A robot that drives over clods carries a 2.8 kg battery upright on its floor. A curb keeps the battery's foot in place; this piece keeps it from jumping out. One a year is wanted.

Datum: the middle of the battery's top face.

- The battery is 77 mm wide and 181 mm long.
- Two M5 threaded rods stand beside it, 46 mm either side of the datum across the width, and end 18 mm above its top.
- Insulated terminal clamps begin 57 mm from the datum along the length.
- A frame column stands 62 mm from the datum on one side.
- Upward load: three times the battery's weight, 82 N.
- The battery must come out with hand tools. Dew may form.

With 82 N to hold and two rods already there, a plain strap across the battery is enough. It is laser cut from 5 mm aluminium 6061-T6, which needs no protection against dew.

The strap is 20 mm wide with round ends, and 112 mm long over all. Its ends lie 56 mm from the middle, 6 mm short of the column. Being narrow, it stays 47 mm away from the terminal clamps, and the rods keep it there. Two 5.5 mm holes, 92 mm apart, drop over the rods.

If all the load came at mid-span, the moment would be 82 × 92 / 4 = 1,890 N mm. On a 20 x 5 section that is 23 MPa, about a tenth of the yield stress. The rods stand 13 mm proud of the strap, which is room for a lock nut on each. With two nuts and both terminal clamps off, the battery lifts out.

CAD program (build123d, mm):

```python
"""Battery bar."""

from build123d import *

PLATE_T = 5
M5_HOLE = 5.5
BATTERY_RODS = 92
Z = Vector(0, 0, 1)
SIDES = {-1: "near", 1: "far"}


def rod(d, start, way, length):
    """A cylinder from a point along a direction: a boss to add or a hole to take away."""
    return Solid.make_cylinder(d / 2, length, Plane(origin=start, z_dir=way))


def holes(points, d):
    """Through holes along z in the part that is being built."""
    add([rod(d, (u, v, -500), Z, 1000) for u, v in points], mode=Mode.SUBTRACT)


with BuildPart() as p:
    with BuildSketch():
        SlotCenterToCenter(BATTERY_RODS, 20)
    extrude(amount=PLATE_T)
    holes([(s * BATTERY_RODS / 2, 0) for s in SIDES], M5_HOLE)

result = p.part
```
